At the stern of a towed survey vehicle, two heavy antenna cables plug in and one rope takes their pull. This part holds all three on the stern post. Two a year.

Datum: the centre of the post's aft face, level with the couplers.

- Post: an upright 316 flange, 45 mm wide.
- Couplers: one 56 mm to each side, thread M24 × 1.5, 14 mm long, with a 36 mm hexagon bearing on the aft side. Their tails lead forward beside the post.
- Rope eye: a 316 plate 12 mm thick, upright on the centre line. Its foot is 62 mm high, centred 55 mm above the datum.
- Fin holders start 128 mm above the datum.

The rope pulls the eye straight aft with up to 10 kN. The couplers carry no pull. It is always wet in use, in seawater.

The rope's 10 kN pulls at the middle of the part, while the post's flange holds it along edges 45 mm apart. Counting only the 62 mm behind the eye's foot, bending is 10,000 × 45 / 4 = 112.5 N m on a modulus of 1,033 mm³. At 10 mm thick that is 109 MPa; at 6 mm it would be about 300 MPa, and 316 yields near 205.

316 steel welds to post and eye. Alone in the sea it would corrode in crevices, as under the hexagons; the zinc anodes on the vehicle's welded frame protect it. The flat outline is laser cut, then drilled. The M24 threads are cut after welding, so the heat can't distort them.

The lower part is 172 mm wide and 70 mm high. The edges lie 30 mm or more from each coupler's centre, and the hexagon's corners need 21 mm. The lower part's corners have a 20 mm radius.

Above, the sides slope in to the flange's 45 mm width. The top is 92 mm above the datum, 6 mm beyond the eye's foot and 36 mm below the fin holders.

The part in OpenSCAD (millimetres):

```openscad
// Antenna plate. x runs to port, y up and z forward; z = 0 is its aft side, and the datum on the post lies at z = 10.

$fn = 96;
eps = 0.01;

FLANGE_W = 45;
ANTENNA_Z = 130;
ANTENNA_X = 56;
ANTENNA_PLATE_H = 70;
ANTENNA_PLATE_T = 10;
EYE_Z = ANTENNA_Z + 55; // the shackle's pin draws out above the couplers
EYE_FOOT = 62;

ANTENNA_THREAD = 24;

x = ANTENNA_X + 30;
y = ANTENNA_PLATE_H / 2;
top = EYE_Z - ANTENNA_Z + EYE_FOOT / 2 + 6;

SIDE_R = 20;
TOP_R = 8;
slope = atan2(top - y, x - FLANGE_W / 2); // of the shoulders, from the horizontal

module outline() {
    hull()
        for (side = [0, 1])
            mirror([side, 0]) {
                translate([x - SIDE_R, -y + SIDE_R])
                    circle(SIDE_R);
                translate([x - SIDE_R, y - SIDE_R * tan((90 - slope) / 2)])
                    circle(SIDE_R);
                translate([FLANGE_W / 2 - TOP_R * tan(slope / 2), top - TOP_R])
                    circle(TOP_R);
            }
}

difference() {
    linear_extrude(ANTENNA_PLATE_T)
        outline();
    for (at = [-ANTENNA_X, ANTENNA_X])
        translate([at, 0, -eps])
            cylinder(d = ANTENNA_THREAD, h = ANTENNA_PLATE_T + 2 * eps);
}
```
